When a robot's main axis overruns, a polyurethane buffer takes the blow. This part holds that buffer on an aluminium casting.

The casting offers a reamed 18 mm hole, 31 mm deep. The buffer is a plain bush, 20 mm bore, 32 mm outside and 36 mm long, standing on the casting's face; it must not slip off. Cables run 50 mm from that face, so stay within it.

The drive at its peak presses sideways with 9.7 kN, centred 17 mm from the face. The part should survive that. In a real crash it should bend before the casting breaks, and a fitter must be able to replace it from the buffer's side. We need 2,000 a year.

The part has to be strong enough for the drive, yet give way before the casting. A turned C45 pin is meant to do this, as it bends visibly before it snaps.

The shank is 18.04 mm across and 30 mm long, a press fit in the hole. At the face, 9.7 kN × 17 mm = 165 N m gives about 286 MPa in the 18 mm section, just under the 305 MPa yield of normalised C45. The drive alone should just leave the pin straight, and a harder blow bends it there; so thin a margin has to be tested.

Above the face it steps up to 20 mm, which seats the pin and carries the bush over its full 36 mm. A head 26 mm across and 4 mm thick keeps the bush on; the bush is slid on over the shank before the pin is pressed in. The pin ends 40 mm from the face.

An M8 thread, 12 mm deep from the head's end, takes a puller. Zinc protects the pin, with the fits masked.

The part in CadQuery (millimetres):

```python
"""Stop pin."""

import cadquery as cq

LEAD = 0.5  # lead-in chamfer of seats and spigots
PRESS = 0.04  # on a steel pin that is pressed into a casting
PITCH = 1.25
TAP_DRILL = 6.8
STOP_SHANK = 18
STOP_DEPTH = 30
STOP_D = 20
STOP_HEAD_D = 26
STOP_HEAD = 4
BUFFER_L = 36
PULLER_D = 8
PULLER_DEPTH = 12

# a stop pin bends in a crash and spares the castings; it is drawn out by its thread
shank = (
    cq.Workplane("XY")
    .circle((STOP_SHANK + PRESS) / 2)
    .extrude(-STOP_DEPTH)
    .faces("<Z").edges().chamfer(LEAD)
)
stop = (
    cq.Workplane("XY")
    .circle(STOP_D / 2)
    .extrude(BUFFER_L)
    .faces("<Z").edges().chamfer(LEAD)
)
head = (
    cq.Workplane("XY", origin=(0, 0, BUFFER_L))
    .circle(STOP_HEAD_D / 2)
    .extrude(STOP_HEAD)
    .edges("%CIRCLE").chamfer(LEAD)
)

# A blind thread is drilled three pitches deeper.
result = (
    shank.union(stop)
    .union(head)
    .faces(">Z").workplane(origin=(0, 0, 0))
    .cboreHole(TAP_DRILL, PULLER_D, PULLER_DEPTH, depth=PULLER_DEPTH + 3 * PITCH)
)
```
